- Datum: centre of a round recess at the elbow end of a robot's cast arm; x points away from the shoulder.
- The recess holds a ring of reducer screws, which must be kept free of grinding dust.
- Its mouth is 113 mm across. Round it runs a milled seat, 121 mm across and nominally 3 mm below the arm's surface. That surface is crowned, so the seat is only about 1.6 mm deep toward the arm's two long sides.
- A post in the middle, 23 mm across, ends level with the seat and has an M8 thread 15 mm deep.
- A grease outlet screw lies 32 mm down at x = -25 mm. A key and a drain tube must reach it without the cover coming off; a plug for a 14 mm hole is available.
- No working load, only knocks. 1,500 a year.

The cover only has to bridge a round opening, so a flat disc is enough. Laser cutting makes the outline and both holes at once, with no tool to pay for.

At 120 mm the disc has 0.5 mm of play all round in its seat and overlaps the opening by about 3.5 mm. Its 3 mm thickness fills the seat's nominal depth, but toward the arm's two long sides, where the surface falls away, the cap's edge stands about 1.4 mm proud. A hand can meet it there, so the edge must be broken by 0.3 mm before painting. That takes off the sharpness but not the step, on which something can still catch. The sheet is 5052 aluminium, which doesn't rust where paint is chipped.

The post allows a single M8 screw through a 9 mm hole in the middle, in place of a ring of small screws in the narrow rim. The 14 mm hole, 25 mm off centre, stands over the grease outlet and takes the plug between services.

The part in FreeCAD (millimetres):

```python
"""Hub cap."""

import math
import FreeCAD as App
import Part
from FreeCAD import Vector

CLEAR = {3: 3.4, 4: 4.5, 5: 5.5, 6: 6.6, 8: 9, 10: 11, 12: 13.5, 16: 18}
drain = (25, 180)  # radius and angle of the grease hole in the output face


def flipped(points):
    """The same points as seen from the opposite face."""
    return [(p[0], -p[1], *p[2:]) for p in points]


def polar(r, angle, about=(0, 0)):
    return about[0] + r * math.cos(math.radians(angle)), about[1] + r * math.sin(math.radians(angle))


def disc(d, at=(0, 0)):
    return Part.makeCylinder(d / 2, t, Vector(*at, 0))


CAP_D = 120
CAP_HOLE = 14

t = 3
cutouts = [disc(CLEAR[8]), disc(CAP_HOLE, *flipped([polar(*drain)]))]

result = disc(CAP_D).cut(cutouts)
Part.show(result)
```
